- Seals the lid of a robot wrist joint against dust and splashes (IP54).
- The housing is a round barrel, 76 mm outside and 69 mm inside, cut off at 23° from square. The lid's edge has the same slant.
- Lid and rim stand 2 mm apart once the lid is screwed down; other parts fix that gap.
- The lid is held by three small M2.5 screws, so the seal must not push back hard.
- It must not hang into the barrel, where cables run.
- Opened for service now and then.
- Make 120 a year.

A round barrel cut at 23° has an elliptical rim, so the seal is an ellipse too. The 76 mm diameter stays in one direction and grows to 76/cos 23° = 82.6 mm in the other. Laid on the slanted rim, the flat ring fits without stretching.

Closed-cell foam keeps water out and yields under three small screws, where solid rubber would push the lid up between them. The sheet is 3 mm thick; in the 2 mm gap it is squeezed by a third.

The inner edge lies 0.3 mm back from the barrel's bore, so the foam does not start out over the cables. That leaves a band 3.2 mm wide at its narrowest.

The ring is laser-cut from sheet, which needs no cutting die. Both faces are alike, so it can't go in upside down.

The part in build123d (millimetres):

```python
"""Small lid gasket."""

import math
from functools import cache
from types import SimpleNamespace
from build123d import *

GASKET_T = 3
BOARD_T = 1.6
ENCODER_GAP, ENCODER_HEAD = 2, 1.6  # the optical head wants 1 to 2.5 mm to its disc
FLOAT = 1
TUBE_STEP = 1
SEAL_W = 4
SEAL_WEB = 1
RACE_GRIND = 0.08
SNAP_LAND = 1.8
LARGE = SimpleNamespace(
    name="Large", r=59, stub_r=56.5, axis=65, stub=71, seam=102.5, slant=20, top=136, crown=12, blend=4,
    spigot_r=51.5, spigot=11, cup_r=44.5, collar=3, dish=4, ring_m=4, ring_n=8, radial_l=12, dowel=(4, 10),
    gear_r=55, gear_z=12, gear_end=34, gear_bolt_r=51, gear_l=35, out_r=42.5, out_bolt_r=38.5, out_l=16, flex_r=31,
    cam_z=2, cam_w=11.5, cam_flat=8, plate_end=38, hub_r=22, bearing=(25, 37, 7), front_z=31, seal=(28, 35), tube_seal=24, snap=(38, 1.5, 2.3),
    stator_r=47, stack=(44, 64), turns=4, air_r=29.5, magnet_bore=36, web=(70, 79), room_r=55, waist_r=52, pocket_x=30,
    end_d=23, shaft_bore=19, tube_d=18, tube_wall=1.5, star_r=28, star_hub=17, star_t=2, star_lift=2.5, lining=1, pin_d=5, disc_r=22,
    small_m=3, spacer_r=49, spacer_angles=(45, 135, 225, 315), low_spacer=22, high_spacer=20, lid_floor=3, lid_l=8,
    solenoid=(14, 18, 11), solenoid_m=3, solenoid_ear=11, lead_r=38, lead_d=14, magnet=(17, 6),
    tube_plug=(-36, 0), stub_plug=(28, 0), brake_plug=(40, -16), phase_pitch=8, motor_pitch=3.5, riser_x=56.6, riser_h=16, wire=4.4, phase_wire=2,
    spring_d=32, spring_h=4.5, spring_t=0.6, waves=3, groove_d=22, clip_t=1.2, clip_w=2.9, torque=(87, 150),
)
SMALL = SimpleNamespace(
    name="Small", r=38, stub_r=36.5, axis=47.7, stub=47, seam=70.5, slant=23, top=104, crown=9, blend=3,
    spigot_r=33, spigot=8.5, cup_r=27.5, collar=2, dish=3.5, ring_m=3, ring_n=6, radial_l=8, dowel=(3, 8),
    gear_r=35, gear_z=8.5, gear_end=23.5, gear_bolt_r=31.5, gear_l=25, out_r=25, out_bolt_r=22, out_l=12, flex_r=17.5,
    cam_z=1.5, cam_w=7.5, cam_flat=5, plate_end=26.5, hub_r=15.5, bearing=(17, 26, 5), front_z=22, seal=(19, 27), tube_seal=16, snap=(26.8, 1.2, 1.75),
    stator_r=27, stack=(31, 43), turns=3, air_r=16.5, magnet_bore=21, web=(47, 53), room_r=34.5, waist_r=31.5, pocket_x=21,
    end_d=15, shaft_bore=11, tube_d=10, tube_wall=1.5, star_r=16, star_hub=11, star_t=1.5, star_lift=1.5, lining=0.8, pin_d=3, disc_r=13,
    small_m=2.5, spacer_r=29.5, spacer_angles=(60, 180, 300), low_spacer=18, high_spacer=20, lid_floor=2.5, lid_l=6,
    solenoid=(9, 13, 8), solenoid_m=2, solenoid_ear=7.5, lead_r=21.5, lead_d=6, magnet=(10, 5),
    tube_plug=(-22, -10), stub_plug=(15, -16), brake_plug=(21, -6), phase_pitch=6, motor_pitch=2.5, riser_x=32.5, riser_h=17, wire=3.6, phase_wire=1.2,
    spring_d=22, spring_h=2.6, spring_t=0.25, waves=3, groove_d=14.3, clip_t=1, clip_w=2.2, torque=(10, 28),
)
for size in (LARGE, SMALL):
    size.socket = size.spigot + 0.5
    size.mouth_z = size.dish - size.spigot
    size.tube_z = size.mouth_z + 1.5
    size.race = size.tube_d - RACE_GRIND
    size.shaft_z = size.cam_z + SEAL_W + 0.5
    size.hub_z = size.front_z - SEAL_WEB - SEAL_W
    size.snap_z = size.front_z + size.bearing[2]
    size.snap_groove = (size.snap_z - 0.1, size.snap_z + size.snap[1])
    size.hub_end = size.snap_groove[1] + SNAP_LAND
    size.back_z = size.web[0] - FLOAT
    size.clutch_z = size.web[1] + size.star_lift
    size.star_z = size.clutch_z + size.lining
    size.spring_z = size.star_z + size.star_t + size.lining
    size.clip_z = size.spring_z + size.spring_h + size.lining
    size.groove = (size.clip_z - 0.1, size.clip_z + size.clip_t)  # DIN 471
    size.disc_z = size.groove[1] + 1.5
    size.board_z = size.web[1] + size.low_spacer
    size.shaft_end = size.board_z - ENCODER_HEAD - ENCODER_GAP
    size.journal = size.tube_d - TUBE_STEP
    size.magnet_z = size.board_z + BOARD_T + 2.5
    size.tube_end = size.magnet_z + size.magnet[1] + 1
    size.post_z = size.board_z + BOARD_T + size.high_spacer
    size.board_r = size.room_r - 1.5


def build_lid_gasket(size):
    stretch = 1 / math.cos(math.radians(size.slant))
    with BuildPart() as gasket:
        with BuildSketch():
            Ellipse(size.r, size.r * stretch)
            Ellipse(size.room_r + 0.3, (size.room_r + 0.3) * stretch, mode=Mode.SUBTRACT)
        extrude(amount=GASKET_T)
    return gasket.part


@cache
def make_small_lid_gasket():
    return build_lid_gasket(SMALL)


result = make_small_lid_gasket()
```
